A spindle motor's shaft turns at up to 7,500 rpm, passes 280 N m at peak, and takes a belt pull of 3,500 N at the middle of its plain 42 k6 x 110 mm end, which has an M16 centre thread. Measured back from the shoulder of that end, it carries a seal ring (bore 46 mm, 0 to 12 mm), a bearing (bore 50 mm, 19 to 46 mm), a rotor core (bore 60 mm, 95 to 335 mm) with a 24 mm long disc of the same bore at each end, a bearing (bore 40 mm, 396 to 414 mm), and a sensor wheel (bore 30 mm, from 432 mm, 13.5 mm long) clamped by three M4 screws on a 19 mm circle. A fixed cap with a 63 mm bore surrounds it from 48.5 to 58.3 mm, and 1,000 shafts are needed a year.

Everything must slide on from one end or the other, so the diameters rise from both ends to a 70 mm collar, 62 to 71 mm behind the shoulder. The front disc and the core stack up against it.

The highest nominal stress is at the shoulder of the 42 mm end: 3,500 N x 55 mm bends it with 26 MPa, and 280 N m adds 19 MPa of shear. C45 carries that easily without hardening.

It is turned from bar and ground between centres on all its seats, so they share one axis. The core seat is 60.06 mm, for a shrink fit that passes the torque without a key. Grooves beside both bearings take circlips. Under the cap the shaft is 62 mm, which leaves a 0.5 mm gap. The wheel's seat is 13 mm long, half a millimetre less than the wheel, so that the clamp presses on the wheel and not on the shaft.

The model, in FreeCAD:

```python
"""Shaft. The shoulder of its 42 mm end lies at z = 0, and that end points to +z."""

import math
import FreeCAD as App
import Part
from FreeCAD import Vector

PITCH = {2.5: 0.45, 3: 0.5, 4: 0.7, 5: 0.8, 6: 1, 10: 1.5, 16: 2}
DRILL_POINT = 140
LEAD_IN = 1  # chamfer on the shaft's drive end
FRONT_BEARING, FRONT_BEARING_X = (50, 110, 27, 69, 95), -46  # 6310, fixed
REAR_BEARING = (40, 80, 18, 52.5, 69.5)
REAR_BEARING_X = -414
FRONT_CLIP = (47, 2, 2.15, 5.1, 6.9)  # DIN 471 50 x 2: groove, thickness, groove width, ring width, lug
REAR_CLIP = (37.5, 1.75, 1.85, 4.4, 6)  # DIN 471 40 x 1.75
CAP_BORE = 63
LABYRINTH_L = 12
CORE_FRONT, CORE_L = -95, 240
CORE_REAR = CORE_FRONT - CORE_L
ROTOR_BORE = 60
ROTOR_SHRINK = 0.06
DISC_L = 24
SHAFT_END_D, SHAFT_END_L = 42, 110
CENTRE_THREAD, CENTRE_THREAD_L, CENTRE_MOUTH, REAR_CENTRE_MOUTH = 16, 36, 19, 8.5
LABYRINTH_SEAT, SEAT_GRIP, RING_GRIP = 46, 0.02, 0.04
SHAFT_REAR, WHEEL_SEAT, WHEEL_X = -445, 30, -432
SHAFT_STEPS = [  # diameter, and z of the step's rear end
    (SHAFT_END_D, 0),
    (LABYRINTH_SEAT + RING_GRIP, -LABYRINTH_L),
    (FRONT_BEARING[0] + SEAT_GRIP, FRONT_BEARING_X),
    (CAP_BORE - 1, -62),
    (70, CORE_FRONT + DISC_L),
    (ROTOR_BORE + ROTOR_SHRINK, CORE_REAR - DISC_L - 3),
    (50, REAR_BEARING_X + REAR_BEARING[2]),
    (REAR_BEARING[0] + SEAT_GRIP, -421),
    (37, WHEEL_X),
    (WHEEL_SEAT + SEAT_GRIP, SHAFT_REAR),
]
CLIP_GROOVES = [(FRONT_CLIP, FRONT_BEARING_X + FRONT_BEARING[2]), (REAR_CLIP, REAR_BEARING_X - REAR_CLIP[2])]
CLAMP_PCD = 19
CLAMP_THREAD_L = 9


def tan(angle):
    return math.tan(math.radians(angle))


def polar(r, angle):
    return (r * math.cos(math.radians(angle)), r * math.sin(math.radians(angle)))


def bolt_circle(r, count, start=0):
    return [polar(r, start + 360 * k / count) for k in range(count)]


def section(corners):
    """Half a round piece, as (radius, z)."""
    points = [Vector(r, 0, z) for r, z in corners]
    return Part.Face(Part.makePolygon(points + points[:1]))


def revolved(face):
    return face.revolve(Vector(0, 0, 0), Vector(0, 0, 1), 360)


def band(r0, r1, z0, z1):
    return section([(r0, z0), (r1, z0), (r1, z1), (r0, z1)])


def point_of(d):
    return d / 2 / tan(DRILL_POINT / 2)


def drilled(d, depth):
    """A blind hole, down from z = 0."""
    return revolved(section([(0, 0), (d / 2, 0), (d / 2, -depth), (0, -depth - point_of(d))]))


def tapped(d, depth):
    """A blind thread, down from z = 0; its core hole runs two pitches deeper."""
    core = drilled(d - PITCH[d], depth + 2 * PITCH[d])
    thread = Part.makeCylinder(d / 2, depth, Vector(0, 0, -depth))
    return core.fuse(thread).removeSplitter()


def centre_mouth(d):
    """A 60 degree countersink, down from z = 0."""
    depth = d / 2 / tan(30)
    return Part.makeCone(0, d / 2, depth, Vector(0, 0, -depth))


def from_below(x, y, z):
    return App.Placement(Vector(x, y, z), App.Rotation(Vector(1, 0, 0), 180))


def shaft_outline():
    """(radius, z) from the drive end to the rear end, with a lead-in on each step."""
    corners, start, before = [], SHAFT_END_L, 0
    for k, (d, end) in enumerate(SHAFT_STEPS):
        r, after = d / 2, SHAFT_STEPS[k + 1][0] if k + 1 < len(SHAFT_STEPS) else 0
        edge = 0.5 if before else LEAD_IN
        corners += [(r - edge, start), (r, start - edge)] if d > before else [(r, start)]
        corners += [(r, end + 0.5), (r - 0.5, end)] if d > after else [(r, end)]
        start, before = end, d
    return corners


shaft = revolved(section([(0, SHAFT_END_L), *shaft_outline(), (0, SHAFT_REAR)]))
for (groove, _, wide, _, _), z in CLIP_GROOVES:
    shaft = shaft.cut(revolved(band(groove / 2, 30, z, z + wide)))

drive_end = Vector(0, 0, SHAFT_END_L)
shaft = shaft.cut(tapped(CENTRE_THREAD, CENTRE_THREAD_L).translated(drive_end))
shaft = shaft.cut(centre_mouth(CENTRE_MOUTH).translated(drive_end))

shaft = shaft.cut(centre_mouth(REAR_CENTRE_MOUTH).transformed(from_below(0, 0, SHAFT_REAR).toMatrix()))
for x, y in bolt_circle(CLAMP_PCD / 2, 3, 90):
    shaft = shaft.cut(tapped(4, CLAMP_THREAD_L).transformed(from_below(x, y, SHAFT_REAR).toMatrix()))

result = shaft
Part.show(result)
```
